Four identical uprights, 1,600 a year, stand in the long sides of an indoor machine cabinet, carry its cooler, blower, walls and roof, and give the removable side panels a face to close against. From the upright's centre line, the outer skin and the floor: the panels' edges are 30 mm to each side, they are 25 mm deep and they reach from 78 to 1,152 mm; the base deck is at 75 mm, with M6 threads 49 mm to each side and 46 mm in; the roof's lip starts at 1,155 mm. Inner parts are screwed on with M6 at 49 mm to each side, at heights of 140, 520, 581, 608, 632, 680, 1,012, 1,061 and 1,138 mm, and a cover screwed on from outside needs threads at 200 and 970 mm. Allow 1 kN downward on each upright, jolts included.

Panels close on both sides of this upright, so it needs two seats with something between them to fill the gap. A hat section gives that from one sheet.

The rib is 54 mm wide and flush with the skin, which leaves 3 mm to each panel. The wings lie 25 mm in, where the panels' flanges end, and are 40 mm wide, so the screw line at 49 mm falls on them.

It is DC01 sheet, 2.5 mm, laser-cut, folded and powder-coated. Two feet, each 33 mm wide, turn inward onto the deck. The rest of the section stops 5 mm above it, so only the feet touch. Their upright tongues carry 1,000 N / (2 x 33 x 2.5 mm²) = 6 MPa.

The holes at 200 and 970 mm are 8.7 mm, for M6 clinch nuts; the others are 7 mm. All four uprights get the full pattern, so there is only one piece to stock.

CAD program (FreeCAD, mm):

```python
"""Column."""

import FreeCAD as App
import Part
from FreeCAD import Vector

H = 1175
FRAME_T = 2.5
BASE_H = 75
ROOF_LIP = 20
DEPTH = 25
GAP = 3
RIB = 54
WING = 40
WING_HOLE = 49
FOOT, FOOT_HOLE = 35, 21  # length of the feet and place of their holes, from the wings' outer face
SPLIT_Z = 622
TOP_Z = H - ROOF_LIP - GAP
PANEL_Z = (200, 720, 970)
CLEAR, CLINCH = 7, 8.7  # holes for the enclosure's M6 screws and their clinch nuts
RAIL_H = 52.5
RAIL_HOLE = 18
ROOF_RAIL_Z = H - FRAME_T - RAIL_H
MID_RAIL_Z = ROOF_RAIL_Z - (TOP_Z - SPLIT_Z)
DECK_Z = 600
COOLER_Z = 1080
SKIRT_HOLE = 19
GUARD_Z = (330, 822)
GUARD_HOLE = 190
CONTROLS_Z = (680, COOLER_Z - SKIRT_HOLE)

t = FRAME_T
rib, edge, low = RIB / 2, RIB / 2 + WING, BASE_H + 2 * FRAME_T


def outline(points, bends):
    """Closed face through the points; bends maps the index of an arc's first point to its centre."""
    edges = []
    for i, (a, b) in enumerate(zip(points, points[1:] + points[:1])):
        if i in bends:
            c = bends[i]
            middle = c + (a + b - c * 2).normalize() * a.distanceToPoint(c)
            edges.append(Part.Arc(a, middle, b).toShape())
        else:
            edges.append(Part.LineSegment(a, b).toShape())
    return Part.Face(Part.Wire(edges))


# right half, mirrored at the end
front = Vector(rib - 2 * t, 2 * t, low)
back = Vector(rib + t, DEPTH - t, low)
column = outline(
    [
        Vector(0, 0, low),
        Vector(rib - 2 * t, 0, low),
        Vector(rib, 2 * t, low),
        Vector(rib, DEPTH - t, low),
        Vector(rib + t, DEPTH, low),
        Vector(edge, DEPTH, low),
        Vector(edge, DEPTH + t, low),
        Vector(rib + t, DEPTH + t, low),
        Vector(rib - t, DEPTH - t, low),
        Vector(rib - t, 2 * t, low),
        Vector(rib - 2 * t, t, low),
        Vector(0, t, low),
    ],
    {1: front, 3: back, 7: back, 9: front},
).extrude(Vector(0, 0, TOP_Z - low))

x = rib + 7
heel = Vector(x, DEPTH + 2 * t, low)
foot = outline(
    [
        Vector(x, DEPTH, low + 5),
        Vector(x, DEPTH, low),
        Vector(x, DEPTH + 2 * t, BASE_H),
        Vector(x, DEPTH + FOOT, BASE_H),
        Vector(x, DEPTH + FOOT, BASE_H + t),
        Vector(x, DEPTH + 2 * t, BASE_H + t),
        Vector(x, DEPTH + t, low),
        Vector(x, DEPTH + t, low + 5),
    ],
    {1: heel, 5: heel},
).extrude(Vector(WING - 7, 0, 0))
column = column.fuse(foot)

heights = [z + k * GUARD_HOLE for z in GUARD_Z for k in (-1, 1)] + [DECK_Z - SKIRT_HOLE, MID_RAIL_Z + RAIL_HOLE, *CONTROLS_Z, ROOF_RAIL_Z + RAIL_HOLE]
holes = [
    Part.makeCylinder(d / 2, DEPTH + FOOT, Vector(WING_HOLE, 0, z), Vector(0, 1, 0))
    for d, zs in ((CLEAR, heights), (CLINCH, PANEL_Z[::2]))
    for z in zs
]
holes.append(Part.makeCylinder(CLEAR / 2, low, Vector(WING_HOLE, DEPTH + FOOT_HOLE, 0)))
column = column.cut(holes)

column = column.fuse(column.mirror(Vector(0, 0, 0), Vector(1, 0, 0))).removeSplitter()

result = column
Part.show(result)
```
